This part covers a load port's table. A stage with a wafer pod slides over it, 70 mm toward the wall. Distances x are from the wall's front face.

- Supports: two flat tops, 12 mm wide, 158 mm either side of the middle, ending at x 444.
- Stage: 300 mm wide, x 76 to 393 when undocked, nose bowed to R800. Its underside passes 4 mm above the supports.
- Below the stage, when undocked: two risers, 34 mm wide, 100 mm either side of the middle, x 173 to 301; a clamp between them, from x 155.
- No opening may ever show.
- Skirt of 1.5 mm aluminium sheet round the edge: 469 mm wide inside, from x 27 to a nose at x 490, bowed to R898.5.
- Posts at the wall: 408 mm apart, 27 mm deep.
- An operator leans on the front edge with 300 N.
- Wiped with alcohol; 400 a year.

The deck has 4 mm of height, must let the risers travel and must hold a leaning operator. I laser-cut it from 3.04 mm 5052, which leaves 1 mm under the stage. It is welded inside the skirt, and the two are powder-coated together.

The opening runs from x 81 to 305 and is 244 mm wide. The risers clear it by 4 mm in front and 5 mm at the sides, the docked clamp by 4 mm at the rear. The stage still covers it by 5 mm at the rear when undocked, and by 9 mm at its front corners when docked.

Suppose the strip before the opening, 185 mm deep, carries the 300 N alone between supports 316 mm apart: 300 x 316/4/(185 x 3.04²/6) = 83 MPa. That is under half of the sheet's yield, 193 MPa for 5052-H32. Beside the welds the heat softens it to about 90 MPa, and there the sum leaves almost nothing in hand; the upright skirt, which the sum leaves out, stiffens that edge. The nose overhangs the supports by 46 mm and is still to be tested.

A tongue 407 mm wide fills the space between the posts. Six countersunk M3 screws leave the top flush for wiping.

The part in CadQuery (millimetres):

```python
"""Table deck. x = 0 is the middle of the undocked pod, 237 mm in front of the wall's front face; z = 0 is 33 mm under the deck."""

import math
import cadquery as cq

CLEARANCE = {2: 2.4, 2.5: 2.9, 3: 3.4, 4: 4.5, 5: 5.5, 6: 6.6, 8: 9}
SHEET = 1.52
DECK_T = 3.04

FACIAL_DATUM = 166  # SEMI E62: docked wafers' axis to the port door
DOCK_TRAVEL = 70
WIDTH = 472  # for ports at 505
POST_FRONT = 43
POST_W = 32
POST_INSIDE = WIDTH / 2 - POST_W
PLATE_FRONT = 16
DOOR_X = 17
WAFER_X = DOOR_X + FACIAL_DATUM + DOCK_TRAVEL
TABLE_Z = (762, 865)
TABLE_NOSE = 255
TABLE_BOW = 900
TABLE_CORNER = 8
BASE_Z = 829
BASE_HALF = 152
SUPPORT_T = 12
TABLE_ROOT, SKIRT_ROOT = PLATE_FRONT - WAFER_X, POST_FRONT + 0.3 - WAFER_X
SUPPORT_Z = (-63, TABLE_Z[1] - DECK_T - BASE_Z)
DECK_SCREW_D = 3

# The table's outline, moved in by the sheet's thickness
straight = 20  # between the rolled nose and each corner's bend
half, bow, turn = WIDTH / 2 - SHEET, TABLE_BOW - SHEET, math.asin((WIDTH / 2 - straight) / TABLE_BOW)
x, y = TABLE_NOSE - TABLE_BOW + bow * math.cos(turn), bow * math.sin(turn)
corner_x = x - (half - y) * math.tan(turn)

deck = (
    cq.Workplane("XY", origin=(0, 0, SUPPORT_Z[1]))
    .moveTo(x, y)
    .lineTo(corner_x, half)
    .lineTo(SKIRT_ROOT, half)
    .lineTo(SKIRT_ROOT, -half)
    .lineTo(corner_x, -half)
    .lineTo(x, -y)
    .threePointArc((TABLE_NOSE - SHEET, 0), (x, y))
    .close()
    .extrude(DECK_T)
    .edges("|Z")
    .filter(lambda e: abs(e.Center().x - corner_x) < 0.01)
    .fillet(TABLE_CORNER - SHEET)
)

# Tongue between the posts
tongue = (
    cq.Workplane("XY", origin=(0, 0, SUPPORT_Z[1]))
    .center((TABLE_ROOT + 0.5) / 2, 0)
    .rect(-(TABLE_ROOT + 0.5), 2 * POST_INSIDE - 1)
    .extrude(DECK_T)
)

opening = (
    cq.Workplane("XY", origin=(0, 0, SUPPORT_Z[1]))
    .center((-156 + 68) / 2, 0)
    .rect(68 + 156, 244)
    .extrude(DECK_T)
    .edges("|Z")
    .fillet(5)
)

deck = deck.union(tongue).cut(opening)  # always under the stage

# Countersunk deck screws, a row of three into each support
deck = (
    deck.faces(">Z")
    .workplane(origin=(-10, 0, 0))
    .rarray(180, 2 * BASE_HALF + SUPPORT_T, 3, 2)
    .cskHole(CLEARANCE[DECK_SCREW_D], 2.24 * DECK_SCREW_D, 90)
)

result = deck
```
